On top of a microscope's head stands a tube that holds a camera's sliding sleeve. Heights count from the head's top face, which has an M28 x 1 thread in a roof 13 mm thick. The light needs a clear way 20 mm across. The sleeve is 27.96 mm across. Its lower end must be free to move between 8 and 14 mm, so that the camera can be brought into focus together with the eyepieces, and then be locked. It must not drop further. Camera and sleeve weigh under 3 N and stand upright. The sleeve itself goes up past 40 mm, so the tube should end below 35. This is indoor use, set once and rarely touched. Make 60 a year.

All surfaces that matter are round and share one axis, so the tube is turned from aluminium. The sleeve's seat and the outside are cut in one chucking, the thread then in soft jaws.

The seat is 28 mm across, 0.04 more than the sleeve. It runs from a ledge at 8 mm, which ends the sleeve's way down, to the top at 25 mm. Between 11 and 17 mm of the sleeve is guided, depending on its height.

One M3 set screw locks it, at 17 mm. Even with the sleeve at its highest, its end at 14 mm, the screw still bears on it.

The body is 34 mm across, which gives a 3 mm wall for the screw's thread and a shoulder that seats on the head. The thread below is 8 mm long, and its 20 mm bore is the clear way for the light. The top tapers to 30 mm.

The part in build123d (millimetres):

```python
"""Photo tube."""

from build123d import *

BACK = (0, 1, 0)
HERE = Location()
CUT = Mode.SUBTRACT


def facing(at, way, x_dir=None):
    return Plane(origin=at, x_dir=x_dir, z_dir=way).location


METRIC = {2: (0.4, 2.4, 3.8, 4.3, 1.5), 3: (0.5, 3.4, 5.5, 6.2, 2.5), 4: (0.7, 4.5, 7, 8, 3), 5: (0.8, 5.5, 8.5, 9.5, 4),
          6: (1, 6.6, 10, 11, 5), 8: (1.25, 9, 13, 14.5, 6), 10: (1.5, 11, 16, 18, 8), 12: (1.75, 13.5, 18, 20, 10)}
RELIEF = {0.35: 1.3, 0.7: 1.3, 0.706: 1.3, 0.794: 1.3, 0.8: 1.5, 1: 1.5, 1.25: 2, 1.5: 2.5, 1.75: 3}  # pitch: width of the groove that a thread ends in
PHOTO_TUBE_H = 25
CAMERA_SLEEVE_D, CAMERA_SLEEVE_Z, CAMERA_SHIFT, CAMERA_SCREW_Z = 28, (11, 47), 3, 17
PHOTO_THREAD = (28, 1, 8)


def turned(profile, mode=Mode.ADD, on=HERE):
    """Revolves an outline of (diameter, z) about z."""
    with BuildSketch(Plane(on * Plane.XZ.location)) as sketch:
        Polygon(*[(d / 2, z) for d, z in profile], align=None)
    revolve(sketch.sketch, Axis.Z.located(on), mode=mode)


def drill(mouths, out, d, depth, on=HERE):
    with Locations([on * facing(mouth, out) for mouth in mouths]):
        Cylinder(d / 2, depth, align=(Align.CENTER, Align.CENTER, Align.MAX), mode=CUT)


def stud(m, shoulder, tip, pitch=None):
    """Outline of an outside thread, from the relief at its shoulder to the chamfer at its tip."""
    pitch, way = pitch or METRIC[m][0], 1 if tip > shoulder else -1
    root, relief = round(m - 1.4 * pitch, 1), shoulder + way * RELIEF[pitch]
    return [(root, shoulder), (root, relief), (m, relief), (m, tip - way * (m - root) / 2), (root, tip)]


def fine_stud(thread, shoulder, way):
    d, pitch, length = thread
    return stud(d, shoulder, shoulder + way * length, pitch)


top, floor, bore = PHOTO_TUBE_H, CAMERA_SLEEVE_Z[0] - CAMERA_SHIFT, CAMERA_SLEEVE_D
with BuildPart() as part:
    turned([(20, -PHOTO_THREAD[2]), *fine_stud(PHOTO_THREAD, 0, -1)[::-1], (34, 0), (34, top - 2), (30, top), (bore, top), (bore, floor), (20, floor)])
    drill([(0, 17, CAMERA_SCREW_Z)], BACK, 3, 5)

result = part.part
```
